This gear lifts a microscope's stage by a rack. It sits on a slip ring, which protects the teeth when someone forces the focus knob at the end of its travel.

- Slip ring: 12 mm outside, 5 mm wide, from 0.5 to 5.5 mm behind the fixed guide's back face; slips at 1.4 N m
- Wheel that drives the ring: turns 20° for each turn of the knob; its 13.5 mm collar begins at 5.5 mm
- Rack: brass, module 0.5, 20° pressure angle, pitch line 11.25 mm from the gear's axis; its teeth reach to 5.5 mm behind the guide's face
- Stage travel: 21 mm, about 4 mm for each turn of the knob
- Load on the rack: 35 N in use, 1,400 / 11.25 = 124 N when the ring slips
- Yearly need: 2,000; greased

A pitch radius of 11.25 mm and module 0.5 give 45 teeth. One knob turn then lifts the stage by π x 22.5 x 20 / 360 = 3.93 mm, as asked.

The travel uses only 21 / (π x 22.5) = 0.3 of a turn. The teeth still go all round, because the hob cuts them so in one run and the gear can then be fitted at any angle. When the ring slips, the wheel turns against the gear, which stays in mesh, so the same teeth always meet the rack.

The small module makes the teeth the weak point. At 124 N they see about 124 / (5 x 0.5 x 0.40) = 124 MPa in bending. Stainless 303 carries that, machines well and runs on the brass rack without like metals rubbing.

The gear is turned, its bore reamed to 12 mm for the ring's grip, and the teeth hobbed. It is a plain disc 5 mm wide, as wide as the ring, so it stays 0.5 mm off the guide and ends at the wheel's collar. Between bore and tooth roots 4.6 mm of metal remain, so the ring's pressure hardly spreads the teeth.

The part in FreeCAD (millimetres):

```python
"""Focus pinion. z runs along its axis, away from the guide, whose back face lies at z = -16."""

from math import acos, cos, degrees, pi, radians, sin, tan
import FreeCAD as App
import Part
from FreeCAD import Vector

MODULE = 0.5
BACKLASH = 0.05
GUIDE_BACK = 79
FOCUS_Y = 95
PINION_TEETH = 45
SLIP_RING = (12, 10.5)


def polar(r, angle, z):
    return Vector(r * cos(radians(angle)), r * sin(radians(angle)), z)


def blank(d, bore, z0, z1, edge=0.25):
    """Ring that bores the gear and breaks its edges; its rim stands clear of the tips at d."""
    outline = [
        (bore / 2 + edge, z0),
        (d / 2 - edge, z0),
        (d / 2 + edge, z0 + 2 * edge),
        (d / 2 + edge, z1 - 2 * edge),
        (d / 2 - edge, z1),
        (bore / 2 + edge, z1),
        (bore / 2, z1 - edge),
        (bore / 2, z0 + edge),
    ]
    # Drawn on the -x side, so that the seam falls in a gap between teeth
    points = [Vector(-r, 0, z) for r, z in outline]
    face = Part.Face(Part.makePolygon(points + points[:1]))
    return face.revolve(Vector(0, 0, 0), Vector(0, 0, 1), 360)


def gear(teeth, z0, z1, module=MODULE):
    """Involute teeth, 20 degrees; one tooth points along +x. The root lies outside the base circle."""
    r = module * teeth / 2
    base, root, tip = r * cos(radians(20)), r - 1.25 * module, r + module

    def involute(q):
        return degrees(tan(acos(base / q)) - acos(base / q))

    def half(q):
        return degrees((pi * module - BACKLASH * module / MODULE * 2) / 4 / r) + involute(r) - involute(q)

    edges = []
    for k in range(teeth):
        mid = 360 * k / teeth
        rise, fall = [
            [polar(q, mid + s * half(q), z0) for q in (root, (root + tip) / 2, tip)]
            for s in (-1, 1)
        ]
        following = polar(root, mid + 360 / teeth - half(root), z0)
        edges += [
            Part.Arc(*rise).toShape(),
            Part.LineSegment(rise[2], fall[2]).toShape(),
            Part.Arc(*fall[::-1]).toShape(),
            Part.LineSegment(fall[0], following).toShape(),
        ]
    return Part.Face(Part.Wire(edges)).extrude(Vector(0, 0, z1 - z0))


WHEEL_BACK = GUIDE_BACK + 0.1 - FOCUS_Y
PINION_SPAN = (WHEEL_BACK + 0.4, WHEEL_BACK + 5.4)

ring = blank(MODULE * (PINION_TEETH + 2), SLIP_RING[0], *PINION_SPAN)
result = gear(PINION_TEETH, *PINION_SPAN).common(ring)
Part.show(result)
```
